Warm air leaves our robot through two slots in its 1 mm steel rear cover, each 126 x 10 mm with round ends. With the fan's axis as datum, one slot is centred on it and the other 19 mm higher. Design what lies behind them against the cover's inner face.

It keeps fingers and small objects out (IP20) and lets about 28 m³/h through. It also gives the fan's duct, a pan 134 x 84 mm centred on the datum, a flat seat to be welded to. Below the cover, a battery door has its top edge 24.5 mm under the datum; when shut, it should come to rest against your part.

Room: 80 mm to each side, 45 mm up to a button's nut, and 55 mm down. 300 a year.

One flat sheet can be grille, duct seat and door stop. It is 142 x 88 mm: 4 mm beyond the duct at each end and 2 mm above and below. The lower edge lies 44 mm under the datum and so reaches about 19 mm behind the door.

Behind each slot are two rows of 25 holes, 4 x 4.5 mm, with 1 mm webs. No finger passes, and the 100 holes open 1,800 mm², slightly less at the slots' round ends. At 28 m³/h that is about 4.3 m/s. Woven mesh would be more open, but needs a frame and gives the door no firm edge.

1 mm steel spot-welds well to a cover of the same thickness. The laser cuts outline and holes together. The outline and the holes' outer mouths are brushed by 0.2 mm, since hands reach the edge with the door open and the mouths from outside.

The part in build123d (millimetres):

```python
"""Vent screen. Lies behind the two vents; its lower edge is the battery door's stop."""

import math
from build123d import *

EDGE_BREAK = 0.2
FINGER_HOLE = 10
COVER_T = 1
VENT_L = 126
VENT_Z = (272, 291)
SCREEN_HOLE = (4, 4.5)
SCREEN_WEB = 1
DUCT_L = 134
DUCT_W = 84
FAN_Z = 272


def cut_edges(builder, t):
    """Where the two sides of a sheet meet its cut faces, less the small holes that screws, clinch nuts and grommets fill."""
    sides = builder.faces().filter_by(lambda face: face.area > t * sum(e.length for e in face.edges()))
    cut = {e for face in builder.faces() if face not in sides for e in face.edges()}
    return [e for e in sides.edges() if e in cut and (not e.is_closed or e.length > math.pi * FINGER_HOLE)]


brushed = True

with BuildPart() as screen:
    with BuildSketch():
        RectangleRounded(DUCT_L + 8, DUCT_W + 4, 3)
    extrude(amount=COVER_T)
    if brushed:
        chamfer(cut_edges(screen, COVER_T), EDGE_BREAK)
    with BuildSketch():
        with Locations(*[(0, z - FAN_Z) for z in VENT_Z]):
            with GridLocations(*[size + SCREEN_WEB for size in SCREEN_HOLE], VENT_L // (SCREEN_HOLE[0] + SCREEN_WEB), 2) as grid:
                Rectangle(*SCREEN_HOLE)
    extrude(amount=COVER_T, mode=Mode.SUBTRACT)
    if brushed:
        with BuildSketch():
            with Locations(*grid.locations):
                Rectangle(*[size + 2 * EDGE_BREAK for size in SCREEN_HOLE])
        extrude(amount=EDGE_BREAK, taper=45, mode=Mode.SUBTRACT)

result = screen.part
```
